A water monitor's barrel turns in a swivel housing, and water pressure tries to push it out. This part, used in pairs, keeps it in while letting it turn.

- The barrel has a closed groove, 72 mm in diameter and 8.3 mm wide, directly outside the housing's face. It cannot be entered endwise.
- On the housing side the groove's shoulder is 79.8 mm across and bears on the part.
- The housing is 112 mm across. M6 screws come through it on a 100 mm circle, at 45 and 118 degrees from one end of the parting line, and stand 7 mm out of its face.
- The seal is 74 mm across. At 15 bar the thrust is 6.45 kN for the pair.
- Slow turning through 60 degrees, wet, with no lubrication service.
- Two a monitor: 100 a year.

Since the groove is closed, the ring has to come in two halves, put in from opposite sides. Each half stops 1 mm short of the parting line, so the pair never binds before it is seated.

Phosphor bronze runs against the stainless barrel without seizing and doesn't rust. The shoulder bears between 72.6 and 79.8 mm, some 850 mm² for the pair. At 15 bar that is 6,450/850 = 7.6 MPa, low for slow turning.

An 8 mm plate leaves 0.3 mm of play in the groove. The 72.6 mm bore clears the groove's floor. The outside is 114 mm, 1 mm proud of the housing all round.

Two M6 threads in each half take the screws. Their 7 mm of reach ends 1 mm inside the ring, so they can't touch the turning barrel. The flat profile is laser-cut, tapped and tumbled, with no turning needed.

The model, in build123d:

```python
"""Half ring. Two of these lie in the barrel's groove and take the thrust of the water."""

from math import cos, radians, sin
from build123d import *

THICK = 8
SWIVEL_D = 112
SWIVEL_CIRCLE = 100
SWIVEL_SCREWS = (45, 118)
HALF_RING_D = 72.6
HALF_RING_GAP = 2


def polar(radius, angle):
    return radius * cos(radians(angle)), radius * sin(radians(angle))


def mirrored_bolts(diameter, angles):
    """Places on a bolt circle, at these angles to each side of X."""
    return [polar(diameter / 2, side * angle) for side in (1, -1) for angle in angles]


def swivel_screws():
    return mirrored_bolts(SWIVEL_CIRCLE, SWIVEL_SCREWS)


with BuildPart() as ring:
    with BuildSketch():
        Circle(SWIVEL_D / 2 + 1)
        Circle(HALF_RING_D / 2, mode=Mode.SUBTRACT)
        split(bisect_by=Plane.ZX.offset(HALF_RING_GAP / 2))
    extrude(amount=THICK)
    with Locations(*swivel_screws()[:2]):
        Hole(6 / 2)

result = ring.part
```
